- Job: closes a thermostat's body, carries its shaft bush, fixes it to a panel, stops the shaft and earths the sensing tube.
- Datum: shaft axis, plate underside z = 0, y to the rear.
- Panel: M4 screws at x = ±14, y = 0; panel face at z = 4.
- Bush: 12.26 mm knurled body on the axis, staked from below.
- Body: 36 mm wide, rear face y = 14.5. Posts 3.2 x 2.4 mm at x = ±14.7, y = -8.5. Ledges face down at z = -4.5, x = 13.5 to 15, in grooves 2.8 mm wide at y = ±5.75, both sides.
- Shaft stop: a lug sweeps z = -6.5 to -4.6 and needs stop edges at x = ±3, y = 8.5 to 9.5. A body slot 6.2 mm wide backs them from y = 10.7.
- Tube: soft copper, 1 mm, along y at x = 0, z = -8.1; grip it near y = 9.
- Plug: nylon, for a 2 mm hole at x = 7, y = -6.8, which first locates the plate on the staking jig.
- Loads: 1 N m at the stop, 100 N upward on the bush.
- Dry cabinet; 300,000 a year.

One piece has to be bracket, lid, stop and earth bond, so I fold it from 1 mm DC01 in a progressive die and zinc plate it. The soft grade lets the legs be clinched and the fork crimped at assembly.

Each M4 lug is raised 3 mm to the panel. A drawn collar adds 1.2 mm below the sheet, which gives 2.2 mm of thread. Under the 100 N pull, each lug takes 50 N at 2.2 mm from its root: 110 N mm on a 7 x 1 mm section, or 94 MPa.

Slits 1 mm wide part the lugs from four legs, 2.5 mm wide, whose toes turn in under the ledges. Notches near the front corners fit the posts.

The stop finger is 6 mm wide. It goes over the rear edge, in through the slot and down. At 1 N m it takes 111 N, and with the slot 1.7 mm behind it bends at 31 MPa. Its end is forked, and two prongs close round the tube.

The model, in CadQuery:

```python
"""Front plate. The finger at its rear edge stops the shaft, and its prongs are crimped onto the bare capillary, which holds and earths it."""

import cadquery as cq

BACK = 14.5
BODY_H = 21
LEDGE_Z = 16.5
PLATE_W, PLATE_FRONT, PLATE_T, PLATE_BEND = 33, -11.5, 1, 0.5
FIX_X, FIX_D, LUG_W, LUG_RISE = 14, 4, 7, 3  # two M4 panel screws, 28 apart
LUG_X = 9.2  # the bend stands clear of the collar
SLIT, SLIT_X, LEG_W, NOTCH_X, NOTCH_L = 1, 8, 2.5, 12.5, 3
FIX_COLLAR, TOE_X = 1.2, 13.8
BOSS_X, BOSS_Y, BOSS_D, BOSS_H = 8, 12, 3, 0.6
PLUG_X = 7
PLUG_Y = -6.8
COLLAR_D = 2.5
COLLAR_H = 0.9
PLUG_D = 2
STOP_W, STOP_Y, STOP_Z, FORK_Z, PRONG_W, PRONG_L, CRIMPED = 6, 9, 16, 14.2, 1.3, 1, 0.4  # the stop finger, whose forked end holds the capillary
LEG_Y = (LUG_W + LEG_W) / 2 + SLIT
POST_Y = -LEG_Y - (LEG_W + NOTCH_L) / 2
BUSH_D = 12.2
PORT_Z = 12.9
TUBE_D = 1


def pin(x, y, diameter, z0, z1):
    """A round pin or bore between two heights."""
    return cq.Workplane("XY", origin=(x, y, z0)).circle(diameter / 2).extrude(z1 - z0)


def sheet_section(points, thickness, radius):
    """The section of sheet with square bends whose middle runs through the points."""
    path = [cq.Vector(x, y) for x, y in points]
    runs = [(b - a).normalized() for a, b in zip(path, path[1:])]
    normals = [cq.Vector(-run.y, run.x) for run in runs]
    steps = [normals[0], *(m + n for m, n in zip(normals, normals[1:])), normals[-1]]
    right = [(p - s * (thickness / 2)).toTuple() for p, s in zip(path, steps)]
    left = [(p + s * (thickness / 2)).toTuple() for p, s in zip(path, steps)]
    section = cq.Sketch().polygon(right + left[::-1] + right[:1])
    for corner, before, after in zip(path[1:-1], runs, runs[1:]):
        inward = (after - before) * (thickness / 2)
        for point, r in ((corner + inward, radius), (corner - inward, radius + thickness)):
            section = section.reset().vertices(cq.selectors.NearestToPointSelector(point.toTuple())).fillet(r)
    return section.reset()


def strip(plane, points, thickness, radius, width):
    section = sheet_section(points, thickness, radius)
    return cq.Workplane(plane).placeSketch(section).extrude(width / 2, both=True)


MID = PLATE_T / 2
LEG_X, TOE_Z = PLATE_W / 2 - MID, LEDGE_Z - BODY_H - MID
LUG_PATH = [(SLIT_X, MID), (LUG_X, MID), (LUG_X, MID + LUG_RISE), (FIX_X, MID + LUG_RISE)]
LEG_PATH = [(NOTCH_X, MID), (LEG_X, MID), (LEG_X, TOE_Z), (TOE_X, TOE_Z)]
STOP_PATH = [(BACK - 1, MID), (BACK + 1, MID), (BACK + 1, STOP_Z - BODY_H), (STOP_Y, STOP_Z - BODY_H), (STOP_Y, PORT_Z - PRONG_L - BODY_H)]
mouth = CRIMPED

lug_top = PLATE_T + LUG_RISE
plate = (
    cq.Workplane("XY")
    .center(PLATE_W / 4, (PLATE_FRONT + BACK) / 2)
    .rect(PLATE_W / 2, BACK - PLATE_FRONT)
    .extrude(PLATE_T)
    .edges("|Z and >X")
    .fillet(MID)
)
plate = cq.Workplane(obj=plate.val())
for x, y, length in ((SLIT_X, 0, LUG_W + 2 * SLIT), (NOTCH_X, POST_Y, NOTCH_L), (FIX_X, 0, 2 * (LEG_Y + SLIT) + LEG_W)):
    plate = plate.cut(cq.Workplane("XY").box(PLATE_W, length, PLATE_T, centered=(False, True, False)).translate((x, y, 0)))

# a raised lug with a tapped collar, and two legs that are clinched under the body's ledges
plate = (
    plate.union(strip("XZ", LUG_PATH, PLATE_T, PLATE_BEND, LUG_W))
    .union(pin(FIX_X, 0, LUG_W, LUG_RISE, lug_top))
    .union(pin(FIX_X, 0, FIX_D + PLATE_T, LUG_RISE, LUG_RISE - FIX_COLLAR))
    .cut(pin(FIX_X, 0, FIX_D, 0, lug_top))
)
for y in (-LEG_Y, LEG_Y):
    plate = plate.union(strip("XZ", LEG_PATH, PLATE_T, PLATE_BEND, LEG_W).translate((0, y, 0)))
plate = (
    plate.union(pin(BOSS_X, BOSS_Y, BOSS_D, PLATE_T, PLATE_T + BOSS_H))
    .cut(pin(BOSS_X, BOSS_Y, BOSS_D, 0, BOSS_H))
    .mirror("YZ", union=True)
    .union(pin(-PLUG_X, PLUG_Y, COLLAR_D + PLATE_T, PLATE_T, PLATE_T + COLLAR_H))
)
for x, y, diameter in ((0, 0, BUSH_D), (-PLUG_X, PLUG_Y, COLLAR_D), (PLUG_X, PLUG_Y, PLUG_D)):
    plate = plate.cut(pin(x, y, diameter, 0, lug_top))
plate = plate.union(strip("YZ", STOP_PATH, PLATE_T, PLATE_BEND, STOP_W))

fork = cq.Workplane("XZ", origin=(0, STOP_Y, PORT_Z - BODY_H))
eye = max(mouth, TUBE_D) / 2
flank = (
    fork.polyline([(mouth / 2 + PRONG_W, -PRONG_L), (STOP_W / 2, -PRONG_L), (STOP_W / 2, FORK_Z - PORT_Z), (eye + PRONG_W, 0)])
    .close()
    .extrude(PLATE_T, both=True)
)
slot = (
    cq.Workplane("XZ", origin=(0, STOP_Y, PORT_Z - BODY_H))
    .center(0, -PRONG_L / 2)
    .rect(mouth, PRONG_L)
    .extrude(PLATE_T, both=True)
)
bore = cq.Workplane("XZ", origin=(0, STOP_Y, PORT_Z - BODY_H)).circle(eye).extrude(PLATE_T, both=True)
plate = plate.cut(flank).cut(flank.mirror("YZ")).cut(slot).cut(bore)

result = plate
```
